Three fuses end on this base, and three load cables start there. It insulates them from each other and from an earthed steel step, at 600 V.

Datum: x from the fuse clips' M5 screws toward the cables, z from the box's middle, heights from the straps' underside.
- Copper straps, 16 mm wide and 3 mm thick, lie along x at z -88, -31 and 26, from x -20 to 41. M5 screws at x 0 and 19, reaching up to 11 mm below the strap, clamp the fuse clip and the cable lug to it. A 4.2 mm thread-cutting screw at x -13 holds it to the base.
- Cable lugs, also 16 mm wide, stand on the straps from x 13 to 41. Tightening a cable must not turn them.
- Fuse caps are 27 mm in diameter, with axes 23 mm up.
- The steel step is 20 mm below, with 4.2 mm screws coming up at x 15 and 37, z -108 and 56.

All screws but those four are driven from the front. Terminals run hot. 3,000 a year.

Hot terminals under tight screws would creep in a thermoplastic, so the base is compression moulded in BMC, a glass-filled thermoset polyester. Walls have 1 degree of draft, and nothing is undercut.

A 4 mm deck carries the straps. Four walls, 33 mm high and 4 mm thick at the root, stand between and outside the phases and reach past the fuses' axes. Ribs 7 mm high run 0.3 mm from each strap's edges and keep strap and lug from turning.

The M5 screws need steel threads. Hexagon pockets, 8.3 mm across flats, hold ordinary nuts from above, with blind holes to 11.5 mm below for the screws' tips. Bosses under the deck close these holes, so no live screw faces the step. The nuts draw up against the straps, so only the thread-cutting screw holds each strap down.

Four bosses and two cross ribs stand on the step, 20 mm down, and stiffen the deck. Tapered 3.8 mm pilot holes take the thread-cutting screws.

The part in FreeCAD (millimetres):

```python
"""Load base.

x runs as in the brief, y is the brief's z, and z is the height from the straps' underside.
"""

from math import copysign, cos, pi, radians, sin, tan
import FreeCAD as App
import Part
from FreeCAD import Vector

PLAY = 0.3
DRAFT = 1
PILOT = 3.8
NUT = {5: (8, 4.7), 6: (10, 5.2)}  # across flats and height
POLE_PITCH, TOP_POLE = 57, 41
POLES = [TOP_POLE - i * POLE_PITCH for i in (2, 1, 0)]
WALLS = [TOP_POLE + 18.5 - i * POLE_PITCH for i in (3, 2, 1, 0)]
WALL = 4
BARRIER = 33
BOSS = 11
FOOT_ROWS = (WALLS[0] + 3.5, WALLS[-1] - 3.5)
STRAP_WIDTH = 16
STRAP_OFFSET = -15
CLIP_TAIL = 13
LOAD_FOOT = 20
STRAP_LUG, NUT_BOSS, NUT_ROOM = 19, 14, 11.5
LOAD_FEET = [(y, z) for y in (15, 37) for z in FOOT_ROWS]


def narrowing(start, end, draft=DRAFT):
    return abs(end - start) * tan(radians(draft))


def outline(x0, x1, y0, y1, z, corner=0):
    if not corner:
        return Part.makePolygon([Vector(x, y, z) for x, y in ((x0, y0), (x1, y0), (x1, y1), (x0, y1), (x0, y0))])
    centres = [
        (x0 + corner, y0 + corner, 180),
        (x1 - corner, y0 + corner, 270),
        (x1 - corner, y1 - corner, 0),
        (x0 + corner, y1 - corner, 90),
    ]
    arcs = [Part.makeCircle(corner, Vector(x, y, z), Vector(0, 0, 1), a, a + 90) for x, y, a in centres]
    edges = []
    for arc, following in zip(arcs, arcs[1:] + arcs[:1]):
        edges += [arc, Part.makeLine(arc.Vertexes[-1].Point, following.Vertexes[0].Point)]
    return Part.Wire(edges)


def panel(start, end, x0, x1, y0, y1, corner=0):
    """Moulded panel that narrows from one level to the other."""
    d = narrowing(start, end)
    wide = outline(x0, x1, y0, y1, start, corner)
    narrow = outline(x0 + d, x1 - d, y0 + d, y1 - d, end, corner - d if corner else 0)
    return Part.makeLoft([wide, narrow], True, True)


def circles(start, end, places, d, draft=DRAFT):
    """Moulded round features that narrow from one level to the other."""
    r = d / 2
    direction = Vector(0, 0, copysign(1, end - start))
    return [
        Part.makeCone(r, r - narrowing(start, end, draft), abs(end - start), Vector(x, y, start), direction)
        for x, y in places
    ]


def pilots(start, end, places):
    """Holes of 0.85 to 0.9 d for thread-cutting screws in thermoset."""
    return circles(start, end, places, PILOT, draft=DRAFT / 2)


def hexagon(x, y, z, flats):
    r = flats / 2 / cos(pi / 6)
    points = [Vector(x + r * cos(i * pi / 3), y + r * sin(i * pi / 3), z) for i in range(6)]
    return Part.makePolygon(points + points[:1])


def nut_pockets(start, end, places):
    """Seats for the terminal nuts, with blind room for the screws' tips."""
    flats, height = NUT[5]
    flats += PLAY
    floor = start + copysign(height + PLAY, end - start)
    d = narrowing(start, floor)
    seats = [
        Part.makeLoft([hexagon(x, y, start, flats), hexagon(x, y, floor, flats - 2 * d)], True, True)
        for x, y in places
    ]
    return seats + circles(start, end, places, 6)


def barriers(start, end, level):
    return [panel(level, level + BARRIER, start, end, y - WALL / 2, y + WALL / 2) for y in WALLS]


start, end, rib = -CLIP_TAIL - 8, STRAP_LUG + 26, STRAP_WIDTH / 2 + PLAY
plate = panel(-WALL, 0, start, end, WALLS[0] - 3, WALLS[-1] + 3, 3)
features = barriers(start + 3, end - 3, 0)
features += circles(-WALL, -LOAD_FOOT, LOAD_FEET, BOSS)
features += [panel(-WALL, -LOAD_FOOT, x - 2, x + 2, *FOOT_ROWS) for x in (STRAP_LUG / 2, LOAD_FEET[-1][0])]
holes = pilots(-LOAD_FOOT, 15.5 - LOAD_FOOT, LOAD_FEET)
for y in [pole + STRAP_OFFSET for pole in POLES]:
    # keep strap and lug from turning
    features.append(panel(0, 7, 14, end - 3, y + rib, y + rib + 3))
    features.append(panel(0, 7, 14, end - 3, y - rib - 3, y - rib))
    features.append(panel(-WALL, -14, -CLIP_TAIL - 6, STRAP_LUG + 7, y - NUT_BOSS / 2, y + NUT_BOSS / 2, 5))
    holes += nut_pockets(0, -NUT_ROOM, [(0, y), (STRAP_LUG, y)])
    holes += pilots(0, -11, [(-CLIP_TAIL, y)])

base = plate.multiFuse(features).removeSplitter()
result = base.cut(holes).removeSplitter()
Part.show(result)
```
